This part carries the electronics in the rear of a drone's narrow body and spreads their heat: an 8 W radio and a motor controller passing 15 A in the climb. We need 100 a year.

Datum: rear face of the front bulkhead, on the centreline. The next bulkhead is 212 mm aft, with a central slot 44 × 3.4 mm for location. The side walls stand about 86.6 mm from the centreline at the front, 84.6 at 77 mm aft, 70 at 192 and 67 at the rear.

- Autopilot: four M3 gel mounts at ±27 and ±44 mm about a point 114 aft, 6 to port.
- Radio: two M3 screws 31 to starboard, 87 and 131 aft.
- Satellite receiver: 44 mm disc, 187 aft, on an adhesive pad.
- Controller: 24 × 44 mm, 77 aft, 55 to port, likewise.
- A sensor lead with its small plug comes up from below, 20 aft and 20 to starboard.

Heat decides the material. A 1.2 mm sheet of 5052 aluminium conducts it away from the radio and controller, and is stiff enough once it is held all round. The part is flat, so laser cutting makes the whole outline and every hole in one step.

The sides follow the body's taper and are bonded to the walls, the ends to the bulkheads. That supports the sheet on four sides without flanges. A 40 mm wide tab reaches 4 mm past the rear bulkhead's front face, through its slot, and sets the height while the glue cures.

Six 4.2 mm holes take self-clinching M3 nuts, because 1.2 mm of soft sheet is too thin for a useful thread. The receiver and controller stand on plain areas for their pads. A 40 × 24 mm window with 8 mm corners passes the sensor's plug. A second window, 40 × 74 mm under the autopilot, saves about 9 g.

The model, in CadQuery:

```python
"""Avionics tray. Bonded to the tub and the frames on all four sides; it spreads the heat of the radio and the pusher's controller.

x runs to port from the centreline, y aft from the wing's leading edge: the front bulkhead's rear face is at y = 258. The tray's top is at z = 0.
"""

import math
import cadquery as cq

SIDES = (1, -1)
BOND = 0.1
PLATE = 2
POD_BELLY, POD_SEAM, POD_WALL, NOSE_JOINT, POD_END = -185, -50, 1.2, -195, 770
POD_ROW = (89, POD_BELLY, POD_SEAM, 0, 50, 56, 0.7)
POD = ((NOSE_JOINT, *POD_ROW), (285, *POD_ROW), (335, 87, POD_BELLY, POD_SEAM, 0, 46, 54, 0.7),
       (450, 73, -159, POD_SEAM, 0, 28, 46, 0.65), (550, 58, -132, POD_SEAM, -3, 14, 26, 0.6),
       (650, 44, -106, POD_SEAM, -10, 5, 8, 0.57), (POD_END, 30.5, -80.5, POD_SEAM, -19.5, 0.5, 0.5, 0.55))
FRAMES = (-169, 50, 256, 470)  # front faces
TRAY_T = 1.2
MODULE_SCREW = 22
CLINCH = 4.2  # hole for a self-clinching M3 nut or standoff
AVIONICS_Z = -82
PILOT_AT = (6, 372)
PILOT_HOLES = (27, 44)
RADIO_AT = (-54, 367)
RADIO_LUG = 23


def corners(x, y, at=(0, 0)):
    return [(at[0] + i * x, at[1] + j * y) for i in SIDES for j in SIDES]


def window(x, y, width, length, radius=8):
    return cq.Workplane("XY", origin=(x, y, 0)).rect(width, length).extrude(-TRAY_T).edges("|Z").fillet(radius)


def eased(rows, count):
    """Rows at even steps, on curves that pass through the given ones without overshoot."""
    steps = [math.hypot(b[0] - a[0], 2 * (b[1] - a[1])) for a, b in zip(rows, rows[1:])]
    rates = [[(v - u) / h for u, v in zip(a, b)] for a, b, h in zip(rows, rows[1:], steps)]
    slopes = [rates[0], *([2 * p * q / (p + q) if p * q > 0 else 0 for p, q in zip(a, b)] for a, b in zip(rates, rates[1:])), rates[-1]]
    out = []
    for i in range(count):
        s, k = i * sum(steps) / (count - 1), 0
        while k < len(steps) - 1 and s > steps[k]:
            s, k = s - steps[k], k + 1
        t, h = s / steps[k], steps[k]
        out.append([(1 + 2 * t) * (1 - t) ** 2 * a + t * (1 - t) ** 2 * h * p + t * t * (3 - 2 * t) * b + t * t * (t - 1) * h * q
                    for a, b, p, q in zip(rows[k], rows[k + 1], slopes[k], slopes[k + 1])])
    return out


def hull_rows(rows, wall):
    """The sections of a body, that deep under its surface."""
    rows, out = eased(rows, max(12, round((rows[-1][0] - rows[0][0]) / 24), 3 * len(rows))), []
    for k, (y, half, low, seam, high, *rest) in enumerate(rows):
        a, b = rows[max(k - 1, 0)], rows[min(k + 1, len(rows) - 1)]
        inset = [wall * min(math.hypot(1, (b[i] - a[i]) / (b[0] - a[0])), 3) for i in (1, 2, 4)]
        out.append((y, half - inset[0], low + inset[1], seam, high - inset[2], *rest))
    return out


def hull_quarter(row):
    """The Bezier poles of a section's lower quarter, from the seam to the belly; it leans in by the tool's draft."""
    _, half, low, seam, _, belly, _, full = row
    lean = full * abs(low - seam) * math.tan(math.radians(1))
    return [(half, seam), (half - lean, seam + full * (low - seam)), (belly + full * (half - belly), low), (belly, low)]


def pod_row(depth, y):
    return min(eased(hull_rows(POD, depth), 2000), key=lambda r: abs(r[0] - y))


def flank(y, z, depth=0):
    """The tub's half width at this height, that deep under its surface."""
    poles, low, high = hull_quarter(pod_row(depth, y)), 0, 1
    for _ in range(30):
        t = (low + high) / 2
        weights = ((1 - t) ** 3, 3 * t * (1 - t) ** 2, 3 * t * t * (1 - t), t ** 3)
        x, h = (sum(w * p[i] for w, p in zip(weights, poles)) for i in (0, 1))
        low, high = (t, high) if h > z else (low, t)
    return x


TRAY_TAB = 40


def module_screws(at):
    return [(at[0], at[1] + end * MODULE_SCREW) for end in SIDES]


RADIO_SCREWS = module_screws((RADIO_AT[0] + RADIO_LUG, RADIO_AT[1]))

front, rear = FRAMES[2] + PLATE, FRAMES[3]
stations = [front + (rear - front) * k / 10 for k in range(11)]
wall = [(flank(y, AVIONICS_Z - TRAY_T, POD_WALL + BOND), y) for y in stations]
tab = [(TRAY_TAB / 2, rear), (TRAY_TAB / 2, rear + 2 * PLATE), (-TRAY_TAB / 2, rear + 2 * PLATE), (-TRAY_TAB / 2, rear)]

result = (
    cq.Workplane("XY")
    .polyline(wall + tab + [(-x, y) for x, y in wall[::-1]])
    .close()
    .extrude(-TRAY_T)
    .pushPoints(corners(*PILOT_HOLES, PILOT_AT) + RADIO_SCREWS)
    .hole(CLINCH)
    .cut(window(*PILOT_AT, 40, 74))
    .cut(window(-20, 281, 40, 24))
)
```
